The plugs of a factory robot sit on a plate that closes an opening in its cast base. This part seals that joint.

- Base: milled flat face, opening 220 × 72 mm with 10 mm corner radii.
- Plate: aluminium, 10 mm thick, 256 × 108 mm with 8 mm corner radii, centred on the opening.
- Six M5 screws clamp the plate at x = −118, 0 and 118 mm, y = ±45 mm from the opening's centre. Nothing but the seal limits how far they pull it down.
- The joint must keep water out at 1 m depth (IP67), in a workshop with oil mist.
- The plate comes off now and then for service.
- 1,000 a year.

The seal lies between two flat faces with no groove, so a flat gasket does the job. NBR stands oil and water. It is cut from 1.5 mm sheet on a steel-rule die, a cheap tool that makes outline, window and holes in one stroke.

The window follows the opening, and the rubber is a ring 5 mm wide round it, with a tab out to each screw that holds the ring in place. The screws pass through 5.5 mm holes with 3 mm of rubber round them. The holes lie outside the ring, so water that creeps along a screw still meets a closed strip.

The screws are tightened until the sheet is 1.2 mm thick, a squeeze of 20%. A gasket that covered the plate's whole rim would be too wide for that. Between dry faces, rubber 18 mm wide and 1.5 mm thick can hardly bulge: its shape factor is 18 / (2 × 1.5) = 6, and with a modulus of 4 MPa the squeeze takes 4/3 × 4 × (1 + 6²) × 0.2 = 39 MPa, over 400 kN on 11,700 mm². Six M5 screws give about 36 kN, which would squeeze it by a few per cent at most. The plate's bow could then leave the rubber slack midway between screws, and let water in.

On the 5 mm ring the same squeeze takes about 4 MPa, some 14 kN on 3,500 mm² with the tabs, or 2.3 kN a screw. Across the 118 mm between screws the 10 mm plate bows about 0.1 mm, which leaves 0.2 mm of the squeeze. Fully tightened, the screws would crush the ring, so the fitter tightens them in turn and stops when a feeler gauge shows a gap of 1.2 mm under the plate's edge at each screw.

CAD program (OpenSCAD, mm):

```openscad
// Connector gasket.

$fn = 96;

GASKET = 1.5;
CLEAR_5 = 5.5;
PANEL_WINDOW = [220, 72];
WINDOW_R = 10;
RING = 5;  // width of the rubber round the opening, narrow enough for the screws to squeeze by 20%
EYE = 3;  // rubber round each screw hole
eps = 0.01;

PANEL_SCREWS = [for (u = [-118, 0, 118], v = [-45, 45]) [u, v]];

module oblong(size, r) {
    offset(r = r)
        square([size.x - 2 * r, size.y - 2 * r], center = true);
}

// tab; the window cuts off its inner end
module tab(screw) {
    hull() {
        translate(screw) circle(d = RING);
        translate([0.85 * screw.x, 0.6 * screw.y]) circle(d = RING);
    }
}

difference() {
    linear_extrude(height = GASKET)
        union() {
            oblong([PANEL_WINDOW.x + 2 * RING, PANEL_WINDOW.y + 2 * RING], WINDOW_R + RING);
            for (screw = PANEL_SCREWS) {
                tab(screw);
                translate(screw) circle(r = CLEAR_5 / 2 + EYE);
            }
        }

    translate([0, 0, -eps])
        linear_extrude(height = GASKET + 2 * eps) {
            for (screw = PANEL_SCREWS)
                translate(screw) circle(d = CLEAR_5);
            oblong(PANEL_WINDOW, WINDOW_R);
        }
}
```
